- Closes one open end of a square box in which a wafer saw's wet exhaust air is gathered on its way to the building's duct.
- Mating part: a stainless steel 304 box section, 120 × 120 mm outside, with a 4 mm wall and 6 mm outside corner radius. Its end is sawn square. Datum: the section's axis and this end face.
- The end is never opened again and must not leak air or water.
- Load: up to 1 kPa of suction inside the box.
- Environment: damp air with traces of silicon slurry, all day.
- Each box has two such ends. With 200 saws a year, that makes 400 pieces.

An end that is never opened needs no screws or gasket, so I close it with a plate welded all round. Stainless 304 matches the section and stands the damp; it is passivated after welding.

The plate is 124 mm square, 2 mm larger than the section on every side. That ledge gives a fillet weld a corner to lie in, and takes up small errors in placing. A plate let into the bore would have to fit the section's inner corners. The plate's own corners have a 5 mm radius, which leaves a ledge of about 3 mm there and no sharp points.

Suction hardly matters. Over the 112 mm opening, 2 mm sheet sees about 0.31 × 0.001 × 112² / 2² = 1 MPa. The thickness is chosen for welding to a 4 mm wall.

It is a flat laser-cut blank with no holes or bends, so it needs no tooling and fits either end.

The model, in OpenSCAD:

```openscad
// Mist box cap.

$fn = 96;

MIST_BOX = 120;

// Rectangular pad with corners of radius r.
module pad(size, height, r) {
    linear_extrude(height)
        offset(r)
            square([size[0] - 2 * r, size[1] - 2 * r], center = true);
}

pad([MIST_BOX + 4, MIST_BOX + 4], 2, r = 5);
```
